A powered gauge runs under a machine's table. This cover closes the table's left side, so that no hand gets in from there, and finishes its upper edge. 60 a year.

Datum: the axis of the table's edge tube for sideways sizes (outward positive), the bend line for distances back, and the tube's top for depths.
- The tube is 35 square, and has 7 mm holes in its top at 520, 1120 and 1720 back. Nuts can be reached from below.
- Cover the edge from 182 back to the rear panel's lip at 1860.
- From 660 back to the rear, close the side down to at least 200.
- A frame plate stands at 13 to 33 outward, up to 300 back, with its top 58 deep.
- A frame post begins 33 outward. The rear leg reaches 18 outward.
- No screw heads on top, where sheet slides.

One sheet can do all of this: 2 mm DC01, laser-cut and bent twice, then powder-coated. The top flange is 93 wide and lies on the tube. The skirt hangs 31 outward, 2 short of the frame post, and a 12 mm lip stiffens its lower edge, passing the leg by 1.

The skirt is 236 deep from the top face, so it reaches 234 below the tube's top. It can't keep that depth all the way, because the frame plate stands in its path at the front. Forward of 659 I cut it down to an edge 45 deep, which passes 15 above that plate.

Three 6 mm holes over the tube's holes take self-clinching M6 studs. Their heads lie flush, so nothing catches the sheet, and the nuts go on from below. The cover is 1675 long and stops 3 short of the rear panel's lip.

CAD program (OpenSCAD, mm):

```openscad
// Left side cover.

$fn = 96;
eps = 0.1;

function spaced(count, pitch, middle = 0) = [for (k = [0 : count - 1]) middle + (k - (count - 1) / 2) * pitch];
function wide(span) = span[1] - span[0];
function arc(centre, r, from, to, steps = $fn / 4) =
    [for (k = [0 : steps]) let (a = from + (to - from) * k / steps) centre + r * [cos(a), sin(a)]];

SHEET = 2;  // thickness
EDGE_X = 1582;
SIDE_COVER_X = [1520, 1613];
SIDE_COVER_Y = [-1857, -182];
SIDE_COVER_Z = [876, 1112];
SIDE_COVER_STEP = -659;  // forward of the step only a shallow edge runs on
SIDE_COVER_NOSE = 45;
SIDE_COVER_LIP = 12;
COVER_STUD_Y = spaced(3, 600, -1120);

// Section of the bent sheet; the inner radius is t.
module folded(inner, depth, lip, t) {
    top = [-2 * t, -2 * t];
    bottom = [-2 * t, 2 * t - depth];
    polygon(concat(
        [[-lip, -depth]],
        arc(bottom, 2 * t, -90, 0),
        arc(top, 2 * t, 0, 90),
        [[inner, 0], [inner, -t]],
        arc(top, t, 90, 0),
        arc(bottom, t, 0, -90),
        [[-lip, t - depth]]
    ));
}

module right_side_cover() {  // x and z from its outer top edge
    inner = SIDE_COVER_X[0] - SIDE_COVER_X[1];
    depth = wide(SIDE_COVER_Z);
    difference() {
        translate([0, SIDE_COVER_Y[1], 0])
            rotate([90, 0, 0])
                linear_extrude(wide(SIDE_COVER_Y))
                    folded(inner, depth, SIDE_COVER_LIP, SHEET);
        translate([inner - 1, SIDE_COVER_STEP, -depth - 1])
            cube([2 - inner, -SIDE_COVER_STEP, depth + 1 - SIDE_COVER_NOSE]);
        for (y = COVER_STUD_Y)
            translate([EDGE_X - SIDE_COVER_X[1], y, -SHEET - eps])
                cylinder(d = 6, h = SHEET + 2 * eps);
    }
}

mirror([1, 0, 0]) right_side_cover();
```
